We need the cabinet floor of a welding machine. It closes the bottom of a square frame, 820 x 820 mm clear inside rails 40 mm high, and rests on a plate in each corner. Take the floor's centre and underside as datum, x right and y to the rear. The corner plates have M6 threads at (±332, ±365). An upright control board, 730 wide and about 16 kg, stands on the floor on two 6.6 mm holes at (±250, 210). Its top is screwed to a cross member of the frame, which keeps it upright. A 2.4 kg computer stands on four 4.5 mm holes at x -243 and 3, y -180 and -60. Both are screwed down from above, with nobody able to hold a nut below. The air is dry but dusty, and dropped screws must not fall through. 60 a year.

The floor has to carry about 180 N between four corners and offer threads that need no second hand. I laser-cut it from 1.5 mm galvanised sheet, so the cut part needs no paint, and fold all four edges up. At 816 mm square it has 2 mm of room on each side.

The lips are 25 mm high, so they stay below the top of the rails, and they do the carrying. One lip alone has 1.5 x 25³ / 12 = 1950 mm⁴. With half the board's weight in the middle of the 730 mm between corner screws it sags about 1.6 mm, and the sheet beside it helps. The lips stop short of the corners, so each folds freely.

Four 6.6 mm holes take the screws into the corner plates. The holes under the board are 8.7 mm and those under the computer 5.4 mm, for M6 and M4 clinch nuts pressed in from below.

The part in FreeCAD (millimetres):

```python
"""Floor pan."""

import math
import FreeCAD as App
import Part
from FreeCAD import Vector


def grid(us, vs):
    return [(u, v) for u in us for v in vs]


def pair(half, middle=0):
    return (middle - half, middle + half)


CLEAR = {3: 3.4, 4: 4.5, 5: 5.5, 6: 6.6, 8: 9, 10: 11}
CLINCH = {4: (5.4, 7.9, 2), 6: (8.7, 11, 4)}  # self-clinching nuts: hole, body, height
PROFILE = 40
WIDTH = 900
SPAN = WIDTH - 2 * PROFILE
MID_Y = WIDTH / 2
CROSS_YS = (300, 660)  # cross members above the cabinet, from the frame's front; the board stands under the second
FLOOR_W, FLOOR_T, FLOOR_LIP = SPAN - 4, 1.5, 25
FLOOR_SCREW = (118, 85)
BOARD_SCREWS = grid(pair(250), [CROSS_YS[1]])
COMPUTER_AT = (-120, 330)
COMPUTER_HOLES = grid(pair(123), pair(60))


def shifted(spots, du=0, dv=0):
    return [(u + du, v + dv) for u, v in spots]


def holes(spots, d, start, end):
    return [Part.makeCylinder(d / 2, end - start, Vector(u, v, start)) for u, v in spots]


def flange(angle, at, span, high, t):
    """A square bend of radius t and its leg, on a sheet that lies from z = 0 to t and ends 2 t short of the leg's outside, `at`. The angle turns it about Z from the +X side."""
    x, y, z = at - 2 * t, span[0], 2 * t  # the bend's centre
    c = math.sqrt(0.5)
    outer = Part.Arc(Vector(x, y, 0), Vector(x + 2 * t * c, y, z - 2 * t * c), Vector(at, y, z))
    inner = Part.Arc(Vector(at - t, y, z), Vector(x + t * c, y, z - t * c), Vector(x, y, t))
    leg = Part.makePolygon([Vector(at, y, z), Vector(at, y, high), Vector(at - t, y, high), Vector(at - t, y, z)])
    foot = Part.makeLine(Vector(x, y, t), Vector(x, y, 0))
    profile = Part.Wire([outer.toShape()] + leg.Edges + [inner.toShape(), foot])
    bend = Part.Face(profile).extrude(Vector(0, span[1] - span[0], 0))
    return bend.rotated(Vector(0, 0, 0), Vector(0, 0, 1), angle)


def pan(wide, high, t, side_flange, end_flange):
    """A sheet with all four edges folded up."""
    xs, ys = pair(wide / 2 - 2 * t), pair(high / 2 - 2 * t)
    sheet = Part.makeBox(xs[1] - xs[0], ys[1] - ys[0], t, Vector(xs[0], ys[0], 0))
    flanges = []
    for turn in (0, 180):
        flanges.append(flange(turn, wide / 2, ys, side_flange, t))
        flanges.append(flange(turn + 90, high / 2, xs, end_flange, t))
    return sheet.multiFuse(flanges).removeSplitter()


def from_corners(spot):
    """A spot measured from a corner of the frame, at all four corners."""
    return grid(pair(WIDTH / 2 - spot[0]), pair(WIDTH / 2 - spot[1], MID_Y))


floor = pan(FLOOR_W, FLOOR_W, FLOOR_T, FLOOR_LIP, FLOOR_LIP)
floor = floor.cut(
    holes(shifted(from_corners(FLOOR_SCREW), 0, -MID_Y), CLEAR[6], 0, FLOOR_T)
    + holes(shifted(BOARD_SCREWS, 0, -MID_Y), CLINCH[6][0], 0, FLOOR_T)
    + holes(shifted(COMPUTER_HOLES, COMPUTER_AT[0], COMPUTER_AT[1] - MID_Y), CLINCH[4][0], 0, FLOOR_T)
)

result = floor
Part.show(result)
```
